- Covers the angle sensor and the turning shaft end at the back of a servo motor.
- Datum: the flat face it closes against, on the shaft's axis; all depths run outward from it.
- Pilot on that face: 52.96 diameter, 1.8 high. An O-ring lies in the face, up to 57.5 diameter.
- Threads in the face: four M3, 4.5 deep, on a 63 circle.
- Shaft end and nut: 14.2 diameter, up to 8.5 deep, turning at 4,500 rpm.
- Fixed screws, sensor and its plug: inside 52 diameter, up to 6.6 deep.
- Coolant spray and the odd knock; no working load.
- 400 a year.

A shallow round cap has to clear a turning nut and press evenly on an O-ring. I turn it from a 6061-T6 slug, which needs no tooling, and drill the screw holes on the mill.

Outside it is 72 mm, inside 53 mm to fit the pilot. The rim between is 9.5 mm wide, enough for the O-ring's land and, outside it, the screws. Their heads sink 3.5 mm and leave 6.5 mm of rim, so an M3 x 10 screw gets 3.5 mm of thread.

The inside is 7.5 mm deep, 0.9 mm clear of the highest fixed part. Only the shaft end needs more, so a pocket of 20 mm diameter goes to 9.5 mm and clears it by 1 mm. The floor is 2.5 mm thick. Over the pocket it would shrink to 0.5 mm, so a boss of 28 mm diameter and 1 mm height outside brings it back to 1.5 mm.

The part in FreeCAD (millimetres):

```python
"""Rear cover. The face it closes against is z = 0, and depths run toward -Z."""

import math

import FreeCAD as App
import Part
from FreeCAD import Vector

EDGE = 0.5  # chamfer on the outside corners
CLEAR = {3: 3.4, 4: 4.5, 6: 6.6, 8: 9}
COUNTERBORE = {3: 6, 4: 7.5, 6: 11}
REAR_COVER_D, REAR_COVER_T, REAR_BOSS_D, REAR_BOSS_T = 72, 10, 28, 1
PILOT_D = 53
COVER_ROOM, NUT_ROOM_D, NUT_ROOM, COVER_SCREW_SUNK = 7.5, 20, 9.5, 3.5


def polar(radius, *angles):
    return [(radius * math.cos(math.radians(a)), radius * math.sin(math.radians(a))) for a in angles]


REAR_COVER_SCREWS = polar(31.5, 0, 90, 180, 270)
REAR_COVER_STEPS = [(REAR_BOSS_D, -REAR_COVER_T), (REAR_COVER_D, 0)]
REAR_COVER_BORE = [(NUT_ROOM_D, -COVER_ROOM), (PILOT_D, 0)]


def contour(start, steps, side=1, edge=EDGE):
    """Points (radius, z) along a turned outside (side 1) or bore (side -1), with its outer corners chamfered."""
    radii = [-side * math.inf, *(d / 2 for d, _ in steps), -side * math.inf]
    points = []
    for before, r, after, (_, end) in zip(radii, radii[1:], radii[2:], steps):
        first, last = (min(edge, max(side * (r - other), 0)) for other in (before, after))
        points += [(r - side * first, start), (r, start + first), (r, end - last), (r - side * last, end)]
        start = end
    return [p for p, q in zip(points, [None, *points]) if q is None or math.dist(p, q) > 1e-6]


def half_section(outside):
    """The face between a contour and the axis, to be revolved."""
    points = [*outside, (0, outside[-1][1]), (0, outside[0][1]), outside[0]]
    return Part.Face(Part.makePolygon([Vector(r, 0, z) for r, z in points]))


def rear_cover_bore():
    return [(NUT_ROOM_D / 2, -NUT_ROOM), *contour(-NUT_ROOM, REAR_COVER_BORE, -1, 0.3)[2:]]


origin, axis = Vector(0, 0, 0), Vector(0, 0, 1)
cover = half_section(contour(-REAR_COVER_T - REAR_BOSS_T, REAR_COVER_STEPS)).revolve(origin, axis, 360)
cover = cover.cut(half_section(rear_cover_bore()).revolve(origin, axis, 360))
for x, y in REAR_COVER_SCREWS:
    rear = Vector(x, y, -REAR_COVER_T)
    cover = cover.cut(Part.makeCylinder(COUNTERBORE[3] / 2, COVER_SCREW_SUNK, rear))
    cover = cover.cut(Part.makeCylinder(CLEAR[3] / 2, REAR_COVER_T + 1, rear))

result = cover.removeSplitter()
Part.show(result)
```
